An operator's control pendant needs a housing behind its 464 x 522 mm front plate, which is 2 mm thick. Twelve M4 screws hold the plate to a rim, 14 mm wide and 2 mm thick, which is a part of its own and is welded into the housing's mouth. The pendant swings through 68 degrees about an upright axis 63 mm from the plate's left edge and 64 mm behind its face. A 25 mm round post on that axis runs the full height and is welded to the housing at both ends. Switches reach 46 mm behind the plate's face and need room for their wires; some of them sit right before the post. A signal lamp with a 22 mm stem stands on top, and a 14 mm cable enters from behind through a gland with a 22 mm thread. An M5 stop screw goes into the top, 24 mm left of the axis. Coolant mist and wet hands are normal. Annual quantity: 400.

The housing is a shallow box, open to the front, from one 2 mm DC01 blank. All four walls are bent up 83 mm and meet edge to edge at the corners, where welds close them against mist. Powder coat follows. At this volume laser and brake need no tool, which a deep-drawn box would.

With the front plate on, the box is 85 mm deep. The switches end 18 mm before the axis, and the post's surface is at 12.5, so they pass it by 5.5 mm. Behind them 37 mm remain for wires.

Holes of 25.1 mm in top and bottom hold the post in line for welding. The gland's 22.3 mm hole is in the back, only 50 mm beside the axis, so the cable moves only some 60 mm when the pendant swings from end to end, and needs that much slack. The lamp's hole is near the far end of the top, clear of the pivot. The stop screw has only 2.5 turns of thread in the sheet; it limits a hand's push, no more.

CAD program (OpenSCAD, mm):

```openscad
// Pendant case.

$fn = 96;

SHEET = 2;

PENDANT_LEFT = -63;
PENDANT_W = 464;
PENDANT_H = 522;
PENDANT_FRONT = -64;
PENDANT_BACK = 21;
BEACON_AT = [372, -22];
PENDANT_GLAND = [50, 470];
PENDANT_STOP_R = 24;
PENDANT_STOP_D = 5;
PENDANT_STOP_LENGTH = 16;

deep = PENDANT_BACK - PENDANT_FRONT - SHEET;
eps = 0.01;

function arc(r, centre, a, b, n = 24) =
    [for (k = [0 : n]) centre + r * [cos(a + (b - a) * k / n), sin(a + (b - a) * k / n)]];

// The section of a bent edge, as (inward, depth), with an inside radius of one thickness.
module folded(depth, t = SHEET) {
    setback = 2 * t;
    centre = [setback, setback];
    polygon(concat(
        [[setback + 0.5, 0]],
        arc(2 * t, centre, 270, 180),
        [[0, depth], [t, depth]],
        arc(t, centre, 180, 270),
        [[setback + 0.5, t]]
    ));
}

// A flange along X, with the sheet toward +Y and its depth along +Z.
module flange(length, depth, t = SHEET) {
    setback = 2 * t;
    seam = t + 0.2;
    translate([setback, 0, 0])
        rotate([90, 0, 90])
            linear_extrude(length - 2 * setback)
                folded(depth, t);
    translate([seam, 0, setback])
        cube([length - 2 * seam, t, depth - setback]);
}

// A sheet with its outer face at z = 0 and a flange on each edge. Corners are closed edge to edge for welding.
module panel(w, h, depth, t = SHEET) {
    setback = 2 * t;
    translate([setback, setback, 0])
        cube([w - 2 * setback, h - 2 * setback, t]);
    flange(w, depth, t);
    translate([w, 0, 0]) rotate([0, 0, 90]) flange(h, depth, t);
    translate([w, h, 0]) rotate([0, 0, 180]) flange(w, depth, t);
    translate([0, h, 0]) rotate([0, 0, 270]) flange(h, depth, t);
}

// A hole along Z from z0 to z1.
module bore(z0, z1, d, centre = [0, 0]) {
    translate([centre[0], centre[1], z0 - eps])
        cylinder(d = d, h = z1 - z0 + 2 * eps);
}

difference() {
    translate([PENDANT_LEFT, PENDANT_BACK, 0])
        rotate([90, 0, 0])
            panel(PENDANT_W, PENDANT_H, deep);

    bore(0, PENDANT_H, 25.1);
    bore(PENDANT_H - SHEET, PENDANT_H, 22.3, BEACON_AT);
    translate([0, PENDANT_BACK, 0])
        rotate([90, 0, 0])
            bore(0, SHEET, 22.3, PENDANT_GLAND);
    bore(PENDANT_H - PENDANT_STOP_LENGTH - PENDANT_STOP_D / 2, PENDANT_H, PENDANT_STOP_D, [-PENDANT_STOP_R, 0]);
}
```
